The rear shell of a 10 kW inverter hung outdoors (IP65, 100,000 a year) fits a cover 522 × 467 mm inside, whose foam seal needs a flat rim and M4 screws at x = ±199.5 and 0 or 15, 219.5 up and down, and at (±248.5, 0) from its middle. A heat sink, centred 68 up with its face 56 behind the rim's back, bears the weight and closes a 396 × 176 window with 22 M4 screws on a 410 × 190 frame; a vent sits at (151, −176.5). An inductor housing on the sink has ears 10 wide that need room at (±100.5, 157). Four M3 standoffs are clinched in at (−30, −179.5), (−10, −171.5), (10, −179.5) and (28, −171.5), and 13 posts welded inside hold boards, wiring and the earth leads. The bottom wall, 202 down, takes M12 solar sockets at 32.3 pitch, three from x = 53, 24 behind, and three from x = 33, 52 behind; an M40 AC socket, flange 50 square (−150, 36); signal socket (−80.5, 36); dongle port (−3, 46); and switch (163, 27), whose two 4 mm pins, 20 off-axis, take 3 N m.

The sink bears the weight, so this shell mainly has to keep out rain and hold sockets and switch. I draw it in two stages from 2 mm 5052-H32, which forms well and stands the weather, then trim and pierce it, weld on its posts, and powder coat it with the posts' ends masked, so that the earth lugs meet bare metal. At 100,000 a year the draw tools pay.

The floor is 56 mm deep, but the bottom steps down to a 76 mm sump, because the AC socket's flange reaches 36 + 25 = 61 mm back. The four outer corners turn on radii of about 60 mm and more, so that the sheet can flow without tearing.

The side walls start 253 mm from the middle and lean in at 18°. That leaves 4.8 mm of flat rim beside the bend for the foam. They would bury the screws at ±248.5, so a recess back to 237.5 frees each one.

The switch's pins press with 3 / (2 × 0.020) = 75 N each if they share evenly, or 75 / (4 × 2) = 9 MPa on their holes. The rim also has eight dimples, and the floor a round boss.

CAD program (build123d, mm):

```python
"""Tub. The origin is its middle, at the rim's back; y is up as it hangs, and z runs back toward the wall.

"Up", "down" and "below" in the comments follow z.
"""

from functools import cache
from math import cos, radians, sin, tan
from build123d import *

DRAFT = 0.5
CLINCH = 0.1
CLEAR = {2.2: 2.6, 2.9: 3.3, 3: 3.4, 4: 4.5, 5: 5.5}
CASE_W, CASE_H = 525, 470
CORNER_R, BLEND_R, BLEND_ANGLE = 62, 230, 12  # each corner is three arcs
TUB_T = 2
TUB_TOP, TUB_BOTTOM = 209, -202
TUB_HALF, TUB_SLOPE = 253, 18  # foot and lean of the side walls: they leave the seal a flat land of 4 or more
TUB_CORNER_R, TUB_CORNER_SPAN = (70, 82), 519  # below the flange and at the sump; width over the corners' arcs
CREASE_R, EDGE_R, FOOT_R = 60, 8, 3
FLANGE_INSET = 2.5
FLOOR_DEPTH, SUMP_DEPTH = 56, 76
SUMP_TOP, ARM_X, ARM_TOP = -128, -165.5, -50  # foot of the step up to the L-shaped sump
STEP_SLOPE, STEP_R, ARM_R, NOOK_R = 30, 12, 32, 8
RECESS_X, RECESS_L, RECESS_R, RECESS_EDGE_R = 237.5, 68, 13, 4
BOSS_AT, BOSS_D, BOSS_TOP_D, BOSS_H = (152, -100.5), 36, 28, 5
DIMPLE_R, DIMPLE_H = 5, 1.6
DIMPLES = [(x, z) for x in (-171, -57, 57, 171) for z in (-219, 219)]
COVER_SCREWS = [(x, z) for middle, z in ((15, -219.5), (0, 219.5)) for x in (-199.5, middle, 199.5)] + [(-248.5, 0), (248.5, 0)]
COVER_SCREW_HOLE, SINK_SCREW_HOLE = 5, 4.8
SINK_Z = 68
WINDOW = (396, 176, 6)  # in the tub's floor
SCREW_FRAME, SCREW_BAYS = (410, 190), (7, 4)
SINK_SCREWS = [(SCREW_FRAME[0] * (i / SCREW_BAYS[0] - 0.5), SINK_Z + SCREW_FRAME[1] * (j / SCREW_BAYS[1] - 0.5))
               for i in range(SCREW_BAYS[0] + 1) for j in range(SCREW_BAYS[1] + 1) if i in (0, SCREW_BAYS[0]) or j in (0, SCREW_BAYS[1])]
VENT_AT = (151, -176.5)
VENT_EARS = [(-23, 0), (23, 0)]
VENT_HOLE_D = 16
VENT_NUT_SHANK = 4.4
PV_PITCH = 32.3
PLUS_AT = [(33 + k * PV_PITCH, -52) for k in range(3)]  # (x, distance forward of the rim's back, so negative behind it): battery, string 2, string 1
MINUS_AT = [(53 + k * PV_PITCH, -24) for k in range(3)]
PV_THREAD = 12
HOLE_PLAY = 0.3
AC_AT = (-150, -36)
AC_STUDS = 40
AC_THREAD = 40
SIGNAL_AT, SIGNAL_SCREWS = (-80.5, -36), [(-23.3, 0), (23.3, 0)]
SIGNAL_WELL = (35, 19, 3)
DONGLE_AT = (-3, -46)
PORT_NECK = (22, 20.4)
SWITCH_AT = (163, -27)
BUSH_NECK = (18, 16.4)
SWITCH_PINS = [(-8, -18.5), (8, -18.5)]
SWITCH_PIN_D = 4
HOUSING_Z = 116
HOUSING_EAR = (10, 4)
HOUSING_SIDE_SCREWS = [(x, z) for x in (-100.5, 100.5) for z in (-41, 41)]
STANDOFF_D = 4.2
STANDOFFS = [(-30, -179.5), (-10, -171.5), (10, -179.5), (28, -171.5)]
STANDING = (Align.CENTER, Align.CENTER, Align.MIN)
HANGING = (Align.CENTER, Align.CENTER, Align.MAX)
ON_EDGE = (Align.CENTER, Align.MIN)


def level(z):
    return Plane.XY.offset(z)


def lean(height, angle=DRAFT):
    """How far a drafted wall leans over its height."""
    return height * tan(radians(angle))


def grown(rounded, by):
    """Width, height and corner radius of a rounded rectangle, larger all round."""
    return rounded[0] + 2 * by, rounded[1] + 2 * by, max(rounded[2] + by, 0.5)


def case_outline(inset, z=0):
    run = BLEND_R - (BLEND_R - CORNER_R) * (cos(radians(BLEND_ANGLE)) - sin(radians(BLEND_ANGLE)))
    with BuildSketch(level(z)) as outline:
        with BuildLine():
            last = Line((CASE_W / 2 - inset, run - CASE_H / 2), (CASE_W / 2 - inset, CASE_H / 2 - run))
            for side in (CASE_W, CASE_H, CASE_W, None):
                for radius, angle in ((BLEND_R, BLEND_ANGLE), (CORNER_R, 90 - 2 * BLEND_ANGLE), (BLEND_R, BLEND_ANGLE)):
                    last = JernArc(last @ 1, last % 1, radius - inset, angle)
                if side:
                    last = Line(last @ 1, last @ 1 + (last % 1) * (side - 2 * run))
        make_face()
    return outline.sketch


def flatted(diameter, flats, plane=Plane.XY, play=0):
    """A circle with two flats, which carries torque."""
    with BuildSketch(plane) as section:
        Circle((diameter + play) / 2)
        Rectangle(2 * diameter, flats + play, mode=Mode.INTERSECT)
    return section.sketch


@cache
def tub_form(under):
    """The solid bounded by the tub's outside (under = 0) or inside (under = TUB_T)."""
    floor, sump, slab = FLOOR_DEPTH - under, SUMP_DEPTH - under, 10
    shift = lean(under, STEP_SLOPE)
    arm, nook = (ARM_X - shift, ARM_TOP - shift), (ARM_X - shift, SUMP_TOP - shift)
    half = TUB_HALF - under / cos(radians(TUB_SLOPE))

    def flat_at(z):
        return lambda edge: abs(edge.bounding_box().min.Z - z) < 0.01 and edge.bounding_box().size.Z < 0.01

    def on_step(edge):
        return abs(edge.center().X) < half - lean(sump, TUB_SLOPE) - 5 and SUMP_TOP - 30 < edge.center().Y < 0

    with BuildPart() as form:
        # Shell with leaning sides
        for z, radius in zip((-slab, sump), TUB_CORNER_R):
            with BuildSketch(level(z)):
                with Locations((0, (TUB_TOP + TUB_BOTTOM) / 2)):
                    RectangleRounded(*grown((TUB_CORNER_SPAN, TUB_TOP - TUB_BOTTOM, radius), -under))
        loft(ruled=True)
        with BuildSketch(Plane.XZ):
            with Locations((0, -slab)):
                Trapezoid(2 * (half + lean(slab, TUB_SLOPE)), sump + 2 * slab, 90 - TUB_SLOPE, align=ON_EDGE)
        extrude(amount=CASE_H, both=True, mode=Mode.INTERSECT)
        fillet([e for e in edges() if abs(e.center().X) > RECESS_X - 10 and e.bounding_box().size.Z > floor], CREASE_R - under)
        # Step from the sump down to the floor
        with BuildSketch(level(floor)):
            Polygon((-CASE_W, arm[1]), arm, nook, (CASE_W, nook[1]), (CASE_W, CASE_H), (-CASE_W, CASE_H), align=None)
            fillet(vertices().sort_by_distance(arm)[0], ARM_R - shift)
            fillet(vertices().sort_by_distance(nook)[0], NOOK_R + shift)
        step = extrude(amount=sump - floor + 1, mode=Mode.PRIVATE).solid()
        add(step.draft(step.faces().filter_by(Plane.XY, reverse=True), level(floor), -STEP_SLOPE), mode=Mode.SUBTRACT)
        fillet(edges().filter_by(flat_at(sump)).filter_by(on_step), STEP_R - under)
        fillet(edges().filter_by(flat_at(floor)).filter_by(on_step), EDGE_R + under)
        fillet([e for e in edges() if e.bounding_box().min.Z > floor - 0.1 and not on_step(e)], EDGE_R - under)
        # Recesses for the two side screws
        with BuildSketch(level(-slab)):
            with GridLocations(2 * (RECESS_X + RECESS_L / 2), 0, 2, 1):
                RectangleRounded(*grown((RECESS_L, RECESS_L, RECESS_R), under))
        recesses = extrude(amount=sump + slab, mode=Mode.SUBTRACT)
        fillet([e for e in edges() if e.center().Z > 0 and abs(e.center().Y) < RECESS_L and (e @ 0 - e @ 1).cross(Vector(0, 0, 1)).length > 0.01
                and min(shell.distance_to(e @ 0.5) for shell in recesses.shells()) < 0.01], RECESS_EDGE_R - under)
        # Flange
        with Locations((0, 0, -under)):
            Box(CASE_W + 80, CASE_H + 80, 2 * slab, align=HANGING)
        fillet([e for e in edges().filter_by(flat_at(-under)) if abs(e.center().X) < CASE_W / 2 and abs(e.center().Y) < CASE_H / 2], FOOT_R + under)
        with Locations([(x, z, DIMPLE_H - DIMPLE_R) for x, z in DIMPLES]):
            Sphere(DIMPLE_R - under)
        # Round boss
        with Locations((*BOSS_AT, floor)):
            Cone((BOSS_D - under) / 2, (BOSS_TOP_D - under) / 2, BOSS_H, align=STANDING)
        for z, radius in ((floor + BOSS_H, RECESS_EDGE_R - under), (floor, FOOT_R + under)):
            fillet([e for e in edges().filter_by(GeomType.CIRCLE) if (e.arc_center - Vector(*BOSS_AT, z)).length < 0.01], radius)
    return form.part


def bottom_wall(x=0, y=0):
    """The plane of the tub's bottom wall about the place (x, y), where y counts forward from the rim's back."""
    return Plane((x, TUB_BOTTOM, -y), x_dir=(1, 0, 0), z_dir=(0, 1, 0))


with BuildPart() as tub:
    add(tub_form(0))
    extrude(case_outline(FLANGE_INSET, -2 * TUB_T), amount=2 * SUMP_DEPTH, mode=Mode.INTERSECT)
    add(tub_form(TUB_T), mode=Mode.SUBTRACT)
    with BuildSketch(level(-TUB_T)):
        with Locations((0, SINK_Z)):
            RectangleRounded(*WINDOW)
        with Locations([(x, HOUSING_Z + z) for x, z in HOUSING_SIDE_SCREWS]):
            Circle(HOUSING_EAR[0] / 2 + 1.5)
        with Locations(SINK_SCREWS):
            Circle(SINK_SCREW_HOLE / 2)
        with Locations(COVER_SCREWS):
            Circle(COVER_SCREW_HOLE / 2)
        with Locations(STANDOFFS):
            Circle((STANDOFF_D - CLINCH) / 2)
        with Locations(VENT_AT):
            Circle(VENT_HOLE_D / 2)
            with Locations(VENT_EARS):
                Circle((VENT_NUT_SHANK - CLINCH) / 2)
    extrude(amount=2 * SUMP_DEPTH, mode=Mode.SUBTRACT)
    # Openings for sockets and switch
    with BuildSketch(bottom_wall()):
        with Locations(MINUS_AT + PLUS_AT):
            Circle((PV_THREAD + HOLE_PLAY) / 2)
        with Locations(AC_AT):
            Circle((AC_THREAD + HOLE_PLAY) / 2)
            with GridLocations(AC_STUDS, AC_STUDS, 2, 2):
                Circle(3 / 2)
        with Locations(SIGNAL_AT):
            RectangleRounded(*SIGNAL_WELL)
            with Locations(SIGNAL_SCREWS):
                Circle(CLEAR[2.2] / 2)
        with Locations(SWITCH_AT):
            with Locations(SWITCH_PINS):
                Circle(SWITCH_PIN_D / 2)
    extrude(amount=TUB_T, mode=Mode.SUBTRACT)
    for neck, place in ((PORT_NECK, DONGLE_AT), (BUSH_NECK, SWITCH_AT)):
        extrude(flatted(*neck, bottom_wall(*place), HOLE_PLAY), amount=TUB_T, mode=Mode.SUBTRACT)

result = tub.part
```
